- Props a robot frame's top rail above its middle rail; people lift the machine by that top rail.
- Below: the flat top of a 30 mm square tube. Above: the underside of a 22 mm round tube, 173 mm higher. Both tubes share one outer plane, and the prop must stay within the square tube's 30 mm depth.
- The frame that it belongs to is welded.
- A hand may pull 300 N in any direction at the top.
- One of the three in each robot holds a cable clip on its inner face by a 4.2 mm tapping screw, 55 mm above the square tube.
- Needed: 30 a year, for outdoor use.

A straight piece of stock tube fills the 173 mm gap. I take 20 x 30 x 2 mm in 6061-T6, with the 30 mm side across the rail so that it is flush with it inside and out.

The tube is weakest against a pull along the rail, across its 20 mm side. If the top rail gave no help at all, 300 N × 173 mm is 52 N m on 1110 mm³, or 47 MPa. A pull across the rail gives 36 MPa, on 1440 mm³. The bad case is a pull aslant between the two, which brings a corner to √(47² + 36²) = 59 MPa. That is about half of what welded 6061 keeps.

Both ends are sawn square. The round rail rests on the upper one, and a coped end would add a milling step for no need here.

One 3.3 mm hole in the inner wall is the pilot for the clip's screw. No vent hole is needed, as the upper end stays partly open beside the narrower round rail. But rain gets in there, and the weld on the square tube shuts the lower end. Without a drain, the prop holds water about 53 mm deep, up to the pilot hole, and to the brim where the clip's screw fills that hole; frost can then split the tube. So a 4 mm drain hole goes through the middle of the inner wall, 8 mm above the square tube. That keeps its edge clear of the weld, and the 6 mm of water that stay below it have room to freeze upward. There the hole lies on the neutral line of a pull along the rail, so the 47 MPa stands. A pull across the rail does load that wall, but with the hole taken off it is 300 N × 165 mm on 1270 mm³, or 39 MPa. Aslant, a corner at that height takes 59 MPa, no more than at the foot.

The model, in OpenSCAD:

```openscad
// Short upright.

$fn = 96;

WALL = 2; // all tubes
RAIL = 30;
UPRIGHT = 20;
TOP_TUBE = 22;
TAPPING_PILOT = 3.3;
DRAIN = 4; // lets out the rain that gets in at the upper end
DRAIN_AT = 8;
MID_Z = 428; // underside of the middle rails
POST_TOP = 629;
TOP_Z = POST_TOP + WALL + TOP_TUBE / 2;
CLIP_REACH = 17; // from the cable to the screw
HIGH_CLIP_Z = 530;
eps = 0.01;

module box_tube(w, h, length) {
    linear_extrude(length)
        difference() {
            square([w, h], center = true);
            square([w - 2 * WALL, h - 2 * WALL], center = true);
        }
}

// A hole through the wall on the +y side, at height z.
module wall_hole(d, z) {
    translate([0, RAIL / 2 + eps, z])
        rotate([90, 0, 0])
            cylinder(d = d, h = WALL + 2 * eps);
}

difference() {
    box_tube(UPRIGHT, RAIL, TOP_Z - TOP_TUBE / 2 - MID_Z - RAIL);
    wall_hole(TAPPING_PILOT, HIGH_CLIP_Z - CLIP_REACH - MID_Z - RAIL);
    wall_hole(DRAIN, DRAIN_AT);
}
```
